The hub carries two folding blades on a drone's motor. Heights are from the motor's face, on the shaft's axis.

A shaft head, 16 mm across and 2 high, stands in the middle of that face. Four M3 × 18 screws go down into the motor at (±8, ±12) mm and need 5.5 mm of thread there. The blades pivot at (±24, 0). Each root is 22 mm round, runs out into a straight-sided shank of the same width and is, with its washers, 10.7 mm thick. It turns on a shoulder screw: shoulder 6 × 16, then M5 × 9.5. A 3 mm plate over the roots steadies the screws' tops; it is fixed by two M3 screws at (±8.5, 0).

Blades must swing 95 degrees either way and then stop. At 4,000 rpm each pulls outward with 1.9 kN. Lift is 147 N and torque 5.7 N m. Used outdoors and wet; 400 a year.

Blade pull rules this part, so it is milled from 7075.

The shoulder screw spans root and plate, 13.7 mm, and has 2.3 mm of shoulder left. That length is sunk in a 6 mm seat in the hub, so the shoulder takes the pull and the thread does not. With half the pull at each end, the seat sees 950 N/(6 × 2.3 mm) = 69 MPa.

The body is 12.5 mm thick. This leaves 10.2 mm of M5 thread below the seat and suits the M3 × 18 screws into the motor.

A central boss, 24.4 × 17 mm, rises 10.7 mm to carry the plate. It is also the stop: its length is set so that the blades' shanks meet it at 95°, while the round roots clear it by 0.8 mm.

Underneath, a 16 mm recess 2.3 mm deep fits over the shaft's head and centres the hub.

The model, in CadQuery:

```python
"""Propeller hub. The blade bolts' shoulders are sunk in it, so that no thread takes the blades' pull; the boss stops their swing."""

from math import cos, radians, sin
import cadquery as cq

SIDES = (1, -1)
G_QUARTER = 13.157  # G1/4 to ISO 228, as on pressure washer fittings
PITCH = {2: 0.4, 3: 0.5, 4: 0.7, 5: 0.8, 6: 1, 12: 1.75, 50: 2, G_QUARTER: 1.337}
CLEAR = {2: 2.4, 3: 3.4, 4: 4.5, 5: 5.5}
SHAFT_HEAD_D = 16
SHAFT_HEAD_H = 2
HUB_SPOTS = [(a * 8, b * 12) for a in SIDES for b in SIDES]
PIVOT, PIVOT_D, HUB_T, HUB_PLATE_T = 24, 6, 12.5, 3
ROOT_R, ROOT_T, BLADE_WASHER, BLADE_SWING = 11, 9, 0.5, 95
SHOULDER_L = 16
WAVE_GAP = 0.7
HUB_GAP = ROOT_T + 2 * BLADE_WASHER + WAVE_GAP
SHOULDER_SUNK = SHOULDER_L - HUB_GAP - HUB_PLATE_T
BOSS_HALF_W, BOSS_TOP, BOSS_BORE, BOSS_SPOTS = 8.5, HUB_T + HUB_GAP, 10, [(side * 8.5, 0) for side in SIDES]
BOSS_HALF_L = PIVOT - (ROOT_R - BOSS_HALF_W * cos(radians(BLADE_SWING))) / sin(radians(BLADE_SWING))

PIVOT_SPOTS = [(side * PIVOT, 0) for side in SIDES]

hub_top = cq.Workplane("XY", origin=(0, 0, HUB_T))
boss_top = cq.Workplane("XY", origin=(0, 0, BOSS_TOP))

plate = (
    cq.Workplane("XY")
    .slot2D(2 * PIVOT + 2 * ROOT_R, 2 * ROOT_R)
    .extrude(HUB_T)
    .union(cq.Workplane("XY").circle(19).extrude(HUB_T))
    .edges("|Z")
    .edges(cq.selectors.BoxSelector((1 - PIVOT, -20, -1), (PIVOT - 1, 20, HUB_T + 1)))
    .fillet(6)
)
boss = hub_top.rect(2 * BOSS_HALF_L, 2 * BOSS_HALF_W).extrude(HUB_GAP)
shaft_head = cq.Workplane("XY").circle(SHAFT_HEAD_D / 2).extrude(SHAFT_HEAD_H + 0.3)

result = (
    plate.union(boss)
    .cut(shaft_head)
    .copyWorkplane(hub_top)
    .pushPoints(HUB_SPOTS)
    .hole(CLEAR[3], HUB_T)
    .pushPoints(PIVOT_SPOTS)
    .hole(5, HUB_T)
    .pushPoints(PIVOT_SPOTS)
    .hole(PIVOT_D, SHOULDER_SUNK)
    .copyWorkplane(boss_top)
    .pushPoints([(0, 0)])
    .hole(BOSS_BORE, BOSS_TOP)
    .pushPoints(BOSS_SPOTS)
    .hole(3, 8)
    .pushPoints(BOSS_SPOTS)
    .hole(round(3 - PITCH[3], 1), 8 + 2 * PITCH[3])
)
```
